- Visible front of a printer drawer in a robot's back. It moves 210 mm out with the drawer.
- Datum: floor and the robot's vertical axis.
- Skin to match, as half width / back depth in mm: 176/154 at 775 high, 185/160 at 825, 199/166 at 890, 210/172 at 980.
- Opening in the torso: 172.4 mm wide, top at 963.2 mm, upper corners rounded to 3.5 mm, open below.
- Torso's lower edge: an arc, 780 mm high in the middle and 820 at the sides.
- Behind: a carrier 3.1 mm under the skin, with M4 threads 40 mm either side at 850 mm.
- A lock on the carrier, head 19 mm, in the middle at 935 mm; its head lies below the skin.
- Hand pressure and knocks of 40 N.
- 120 a year.

The door must continue the torso's curve, or the joint shows. It is vacuum formed in ABS to the torso's own skin, 3 mm thick, and painted. A bent sheet couldn't follow the double curve.

At 170 mm wide, with its top at 962 mm, it leaves 1.2 mm to the opening on three sides. That is enough to run out without scraping paint. The door's upper corners are rounded to 2.3 mm, which keeps the 1.2 mm round the corners too. Square ones would come within 0.25 mm of the opening's rounded ones. The lower edge is routed along the torso's arc, so the waistline runs through.

The carrier behind backs the middle of the door, which needs no ribs. Two 4.5 mm holes, drilled square to the skin, let screw heads sit flat. The lock is clamped to the carrier, and the door only has a 20 mm hole round its head. The door can therefore be changed without touching the lock.

The part in CadQuery (millimetres):

```python
"""Paper door. The front of the printer's drawer."""

import math
import cadquery as cq

WALL = 3
SEAM = 0.3
BODY = [(65, 300, 300, 300), (115, 299, 299, 299), (165, 297, 297, 297), (276, 287, 282, 282), (393, 267, 257, 256),  # z, half width, front, back
        (509, 240, 221, 220), (626, 207, 183, 181), (690, 189, 168, 161), (730, 179, 171, 152), (775, 176, 182, 154), (825, 185, 194, 160),
        (890, 199, 205, 166), (980, 210, 211, 172), (1090, 212, 210, 177), (1200, 204, 200, 174), (1300, 190, 184, 164), (1409, 184, 178, 158)]
BODY_STEP, REACH = 32, 320
TORSO_EDGE = {"side": 820, "back": 780}
DOOR_W = 170
DOOR_TOP = 962
DOOR_R = 2.3  # upper corners: the opening's 3.5 less the gap of 1.2
DOOR_SCREWS = [(850, 180 + way * 12) for way in (1, -1)]
M4 = 4.5
LOCK_Z = 935
LOCK_SUNK = 4.5
LOCK_HEAD = 19


def sin(degrees):
    return math.sin(math.radians(degrees))


def cos(degrees):
    return math.cos(math.radians(degrees))


def loop(points):
    """A closed smooth curve through points, at even steps."""
    return cq.Wire.assembleEdges([cq.Edge.makeSpline(points, periodic=True, parameters=list(range(len(points) + 1)))])


BODY_EDGE = cq.Edge.makeSpline([cq.Vector(*row[1:]) for row in BODY], parameters=[row[0] for row in BODY])
BODY_CURVE = BODY_EDGE._geomAdaptor()


def girth(z, depth=0):
    """Half width, front and back of the body at height z, depth under its skin."""
    return [size - depth * math.hypot(1, slope) for size, slope in zip(BODY_CURVE.Value(z).Coord(), BODY_CURVE.DN(z, 1).Coord())]


def skin_point(z, angle, depth=0):
    """A point of the body; the angle runs from the front toward the left."""
    half, front, back = girth(z, depth)
    return cq.Vector(half * sin(angle), -(front if cos(angle) > 0 else back) * cos(angle), z)


def body(depth, low, high):
    """Skirt, waist and torso as one figure, between two heights."""
    levels = [z for z in range(BODY[0][0], BODY[-1][0] + 1, BODY_STEP) if low - BODY_STEP < z < high + BODY_STEP]
    return cq.Solid.makeLoft([loop([skin_point(z, angle, depth) for angle in range(0, 360, 15)]) for z in levels])


def torso(depth):
    return cq.Workplane(obj=body(depth, 680, BODY[-1][0]))


def skin_normal(z, angle):
    """A place on the skin, with z pointing out of it."""
    along, up = skin_point(z, angle + 1) - skin_point(z, angle - 1), skin_point(z + 1, angle) - skin_point(z - 1, angle)
    return cq.Plane(skin_point(z, angle), along, along.cross(up))


def saddle(edge, side):
    """The region above one of the waist's edges, run through the back half of the body."""
    half, rim, dip = girth(edge["side"])[0] + 1, edge["side"], edge[side]
    return (
        cq.Workplane("XZ", origin=(0, SEAM / 2, 0))
        .moveTo(-half, rim)
        .threePointArc((0, dip), (half, rim))
        .lineTo(half, 1500)
        .lineTo(-half, 1500)
        .close()
        .extrude(-REACH)
    )


DOOR_SEATS = [skin_normal(*place) for place in DOOR_SCREWS]
LOCK_AT = (0, girth(LOCK_Z)[2] - LOCK_SUNK, LOCK_Z)  # under the lock's head

door = (
    cq.Workplane("XZ", origin=(0, SEAM / 2, 0))
    .rect(DOOR_W, 2 * DOOR_TOP)
    .extrude(-REACH)
    .edges("|Y")
    .edges(">Z")
    .fillet(DOOR_R)
    .intersect(saddle(TORSO_EDGE, "back"))
    .intersect(torso(0))
    .cut(torso(WALL))
)
for seat in DOOR_SEATS:
    door = door.cut(cq.Workplane(seat).circle(M4 / 2).extrude(15, both=True))
door = door.cut(cq.Workplane("XZ", origin=LOCK_AT).circle(LOCK_HEAD / 2 + 0.5).extrude(15, both=True))

result = door
```
